- The rear housing of a pan-and-tilt camera head. It joins two side arms to the unit that rolls the head.
- Datum: the rear face, on the roll axis.
- Roll unit: a 51.92 mm spigot with an O-ring enters from behind. Four M2.5 screws hold it on a 58 mm circle. Its motor reaches 37.5 mm in; its circuit board is 50 mm across.
- Arms: flat, 57 mm apart inside, each with M2.5 screws 10 and 34 mm ahead of the datum and a pair of 2 mm dowels at 22 mm, all 27 mm above and below the axis.
- A 12 × 10 mm tilt motor is screwed to the left arm's inner face, 29 mm ahead; camera leads pass the right arm at 23 mm.
- Camera: tilts ±105° about an axis 88 mm ahead. Its front rim lies 36 mm before that axis and 39 mm above and below it. It needs an end stop soon after 105°.
- Water pressure: 0.1 MPa.
- 300 a year.

One deep bore takes the whole roll unit, and the rest of the block is the wall round it. It is milled from 6061-T6, tumbled and anodised.

- **Bore:** 52 mm wide and 38 mm deep, which leaves 0.5 mm ahead of the motor.
- **Front:** a 2 mm floor. Under 0.1 MPa it sees 0.75 × 0.1 × 26² / 2² = 13 MPa.
- **Length:** 40 mm, so the front face lies 48 mm behind the tilt axis. The camera's rim reaches 47 mm at 105° and lands on the block at about 107°. The block is thus the end stop.
- **Sides:** flat and 57 mm apart, with 2.5 mm of wall at mid-height and 1.35 mm where the seal groove crosses it.
- **Windows:** 17.6 × 14 mm through each side, inside a seal groove. The left one admits the tilt motor, the right one the leads.
- **Dowel holes:** two a side, since screws alone wouldn't line up the arms' bearings.

CAD program (CadQuery, mm):

```python
"""Fork block. The origin is on the roll axis, 13 mm behind the rear face; ahead is -x, left is -y and up is +z."""

import cadquery as cq

BOTH = (-1, 1)
PITCH = {1.6: 0.35, 2: 0.4, 2.5: 0.45, 3: 0.5, 4: 0.7, 5: 0.8, 6: 1, 8: 1.25, 10: 1, 12: 1.5, 16: 1, 30: 1.5, 36: 1}
GROOVE = {2: (2.7, 1.5), 1.5: (2.1, 1.15)}  # width and depth for each O-ring cord
LAND = 1.1  # between the groove and the room that it seals
BLOCK_X = (-53, -13)
BLOCK_HALF = 28.5
BLOCK_TOP = 38
BLOCK_BORE = 52
CHEEK_HALF = 32
PINION_X = -42
BLOCK_FLOOR = -51
FORK_DOWELS = [(-35, s * 27) for s in BOTH]  # blind holes in the block's sides, for the dowels that line up the arms
CHEEK_SCREWS = [(x, s * 27) for s in BOTH for x in (-47, -23)]


def tapped(mouths, d, engaged):
    """Blind threads, with room for the tap's lead and the drill's run."""
    core, thread, drilled = (d - PITCH[d]) / 2, engaged + 1.5 * PITCH[d], engaged + 3.2 * PITCH[d]
    return mouths.circle(d / 2).extrude(-thread).union(mouths.circle(core).extrude(-drilled))


def block_window(side, deep, by=0):
    """The tilt motor stands in one, and the camera's lead passes the other."""
    start, end = PINION_X - 5.6, PINION_X + 12
    return (
        side.moveTo((start + end) / 2, 0)
        .rect(end - start + 2 * by, 14 + 2 * by)
        .extrude(-deep)
        .edges("|Y")
        .fillet(2.1 + by)
    )


def groove(side, cord):
    """An O-ring groove round the window."""
    wide, deep = GROOVE[cord]
    return block_window(side, deep, LAND + wide).cut(block_window(side, deep, LAND))


x0, x1 = BLOCK_X
crown = [(BLOCK_HALF, CHEEK_HALF), (19, BLOCK_TOP), (-19, BLOCK_TOP), (-BLOCK_HALF, CHEEK_HALF)]
ridge = [(x1, BLOCK_TOP), (x0 + 6, BLOCK_TOP), (x0, CHEEK_HALF)]


def whole(top):
    return top + [(u, -z) for u, z in reversed(top)]


along = (
    cq.Workplane("YZ", origin=(x0, 0, 0))
    .polyline(whole(crown))
    .close()
    .extrude(x1 - x0)
    .edges("|X")
    .edges(">Z or <Z")
    .fillet(12)
)
across = (
    cq.Workplane("XZ")
    .polyline(whole(ridge))
    .close()
    .extrude(BLOCK_HALF, both=True)
    .edges("|Y")
    .edges(">Z or <Z")
    .fillet(3)
)
rear = cq.Workplane("YZ", origin=(x1, 0, 0))

# the bore, with a lead-in
part = (
    along.intersect(across)
    .cut(rear.circle(BLOCK_BORE / 2).extrude(BLOCK_FLOOR - x1))
    .faces(">X")
    .edges("%CIRCLE")
    .chamfer(0.6)
)

for s in BOTH:
    side = cq.Workplane(cq.Plane(origin=(0, s * BLOCK_HALF, 0), xDir=(1, 0, 0), normal=(0, s, 0)))
    part = (
        part.cut(block_window(side, 4))
        .cut(groove(side, 1.5))
        .cut(tapped(side.pushPoints(CHEEK_SCREWS), 2.5, 10 - 5.5))
        .cut(side.pushPoints(FORK_DOWELS).circle(2 / 2).extrude(-5.1))
    )

# collar screws
part = part.cut(tapped(rear.polarArray(29, 45, 360, 4), 2.5, 14 - 9.5))

result = part
```
